- Sits between a robot's insulating adapter and its welding torch, and carries seam sensor, camera and air throttle.
- Datum: torch axis, x and y across it, seen from the torch with x to the right and y up.
- Arm side: a 72 mm face with M5 threads on a 58 mm circle at 45°, 135°, 225° and 315°, and a 4 mm pin on that circle at 180°. Four 8.9 mm hose and cable nipples rise from a slip ring on a 41 mm radius at 22°, 112°, 158° and 338°; they must turn with this part.
- Torch side: a 44 mm spigot that reaches 11 mm back from the torch's flange and centres in the adapter; four M5 screws on an 80 mm circle at 45° and so on, 7 mm of each beyond the torch's flange. The flange covers the 58 mm circle.
- Holders on the torch side have M5 threads at (0, 66), (0, 100), (−79, −29), (−61, −29) and (±10, −66).
- Zeroing gauge: with the last axis at zero, its 4 mm pin enters this part's edge from below at x = 0, y = −80, 4 mm from the arm side's face.
- Spatter and heat. 1,500 a year.

One flat plate can do all this, so I cut it by laser from 8 mm 6061-T6 and then bore, drill and tap it from both faces. A casting or a bent part would place the sensors less exactly against the torch.

The torch's spigot passes through a 44 mm bore into the adapter, so torch and plate centre on the same surface. The 4 mm pin goes through a reamed hole and fixes the angle.

The screws into the adapter lie under the torch's flange, so they are countersunk, 0.2 mm below the face. The holders' screws come from the arm side, where the slip ring is close, and are sunk too. Eight millimetres leaves about 5 mm under those heads and gives the torch's screws 7 mm of thread.

Four 9 mm holes fit the nipples and drive the rotor. The outline starts from a 100 mm disc and runs in straight lines round six rounded corners, just far enough out for the holders. A 4 mm hole in the lower edge serves for zeroing the axis.

The model, in build123d:

```python
"""Sensor bracket."""

import math
from collections import namedtuple
from build123d import *

def top(z, x=0, y=0):
    return Plane((x, y, z), (1, 0, 0), (0, 0, 1))


def under(z, x=0, y=0):
    return Plane((x, y, z), (1, 0, 0), (0, 0, -1))


def right(out, x=0, z=0):
    return Plane((x, -out, z), (1, 0, 0), (0, -1, 0))


def polar(radius, angle):
    return radius * math.cos(math.radians(angle)), radius * math.sin(math.radians(angle))


def ring(pcd, count, start=0):
    return [polar(pcd / 2, start + 360 * k / count) for k in range(count)]


def disc(d, u=0, v=0):
    return [(u, v, d / 2)]


def flipped(items):
    """An outline or hole pattern as seen from the opposite side."""
    return [(u, -v, *rest) for u, v, *rest in reversed(items)]


Pocket = namedtuple("Pocket", "name floor circles height fit", defaults=[False])  # fit: a finished seat with a lead-in; a number gives a larger one
Holes = namedtuple("Holes", "name face points d depth kind fine", defaults=["drill", None])  # drill, tap, ream, flat, bore, cored (bored out of a cast hole) or sink; fine: a fine thread's pitch
PITCH = {3: 0.5, 4: 0.7, 5: 0.8, 6: 1, 8: 1.25, 10: 1.5, 12: 1.75, 16: 2, 20: 1.5, 25: 1.5}  # M20 and M25 are gland threads, EN 60423
LEAD_IN = 0.5


def home_hole(face):
    """Each joint has one on either side; a two-pin gauge drops into the pair at the axis's zero"""
    return Holes("home gauge", face, [(0, 0)], 4, 6, "ream")


ADAPTER_L = 22
ADAPTER_TAPS = Holes("sensor bracket", top(ADAPTER_L), ring(58, 4, 45), 5, 14, "tap")
TORCH_DOWEL = Holes("torch dowel", top(ADAPTER_L), ring(58, 1, 180), 4, 7, "ream")  # clocks the sensors' bracket and the torch
SLIP_OUTLETS = {"knife": polar(41, 22), "sensor": polar(41, 112), "camera": polar(41, 158), "throttle": polar(41, 338)}
NIPPLE_D = 9
CARRIER_T, CARRIER = 8, [(0, 0, 50), (6, 106, 8), (-6, 106, 8), (-78, -18, 8), (-78, -36, 8), (-14, -74, 6), (14, -74, 6)]  # the sensors' bracket
SUNK_HOLE = 5.8
SENSOR_FEET = [(0, 66), (0, 100)]
CAMERA_OUT = 70
CAMERA_HOLDER_W = 28
CAMERA_SIDE = -15
CAMERA_FEET = [(side * 9 - CAMERA_OUT, CAMERA_SIDE - CAMERA_HOLDER_W / 2) for side in (-1, 1)]
THROTTLE_AT = -66
TORCH_TAPS = Holes("torch mount", top(CARRIER_T), ring(80, 4, 45), 5, CARRIER_T + 2, "tap")


def tangents(circles):
    """For each corner circle: itself, and the directions from its centre in which the outline meets and leaves it."""
    def normal(a, b):
        return math.degrees(math.atan2(b[1] - a[1], b[0] - a[0]) - math.acos((a[2] - b[2]) / math.dist(a[:2], b[:2])))
    ways = [normal(a, b) for a, b in zip(circles, circles[1:] + circles[:1])]
    return [(c, a, a + (b - a) % 360 - 360 * (c[2] < 0)) for c, a, b in zip(circles, ways[-1:] + ways, ways)]


def outline(circles):
    """The face inside the corner circles and their common tangents."""
    if len(circles) == 1:
        return Face(Wire.make_circle(circles[0][2], top(0, *circles[0][:2])))
    arcs = [[Vector(u, v) + Vector(*polar(r, t)) for t in (a, (a + b) / 2, b)] for (u, v, r), a, b in tangents(circles)]
    return Face(Wire([edge for arc, after in zip(arcs, arcs[1:] + arcs[:1]) for edge in (Edge.make_three_point_arc(*arc), Edge.make_line(arc[2], after[0]))]))


def polygon(points):
    return Face(Wire.make_polygon([(*p, 0) for p in points]))


def prism(plane, circles, height, mode=Mode.ADD):
    extrude(plane * outline(circles), height, dir=plane.z_dir, mode=mode)


def tap_pitch(holes):
    return holes.fine or PITCH.get(holes.d)


def drilled(holes):
    """Diameter and depth of the drill that opens these holes."""
    if holes.kind == "tap":
        return round(holes.d - tap_pitch(holes) + 0.01, 1), holes.depth + 2 * tap_pitch(holes)
    if holes.kind == "ream":
        return holes.d - (0.2 if holes.d < 13 else 0.5), holes.depth + 1
    return holes.d, holes.depth


def lead_of(seat):
    return LEAD_IN if seat.fit is True else seat.fit


def machine(*features):
    """Cuts pockets, seats and hole patterns into the piece in hand."""
    for f in features:
        if isinstance(f, Pocket):
            prism(f.floor, f.circles, f.height, Mode.SUBTRACT)
            if f.fit:
                (u, v, r), lead = f.circles[0], lead_of(f)
                with Locations(f.floor.location * Pos(u, v, f.height - lead / 2)):
                    Cone(r, r + lead, lead, mode=Mode.SUBTRACT)
            continue
        d, depth = drilled(f)
        point = 0 if f.kind in ("flat", "bore", "cored") else d / 2 / math.tan(math.radians(70))
        mouth = [(f.d, 0), (f.d / 2, -f.d / 2)] if f.kind == "sink" else [(f.d / 2, 0)]
        step = [(f.d / 2, -f.depth), (d / 2, -f.depth)] if d < f.d else []
        hole = Solid.revolve(Plane.XZ * polygon([(0, 0), *mouth, *step, (d / 2, -depth), (0, -depth - point)]), 360, Axis.Z)
        with Locations(*[f.face.location * Pos(*p) for p in f.points]):
            add(hole, mode=Mode.SUBTRACT)


THROTTLE_SCREWS = [(-10, THROTTLE_AT), (10, THROTTLE_AT)]
CARRIER_CUTS = [
    Pocket("torch spigot", top(-0.5), disc(44), CARRIER_T + 0.5, True),
    Holes("adapter screws", top(CARRIER_T), ADAPTER_TAPS.points, SUNK_HOLE, CARRIER_T + 1, "sink"), TORCH_TAPS,
    Holes("torch dowel", top(CARRIER_T), TORCH_DOWEL.points, TORCH_DOWEL.d, CARRIER_T + 1, "ream"),
    Holes("outlets", top(CARRIER_T), list(SLIP_OUTLETS.values()), NIPPLE_D, CARRIER_T + 1),
    Holes("holder screws", under(0), flipped(SENSOR_FEET + CAMERA_FEET + THROTTLE_SCREWS), SUNK_HOLE, CARRIER_T + 1, "sink"),
]
CARRIER_HOME = home_hole(right(80, z=CARRIER_T / 2))

with BuildPart() as bracket:
    extrude(outline(CARRIER), CARRIER_T)
    machine(*CARRIER_CUTS, CARRIER_HOME)

result = bracket.part
```
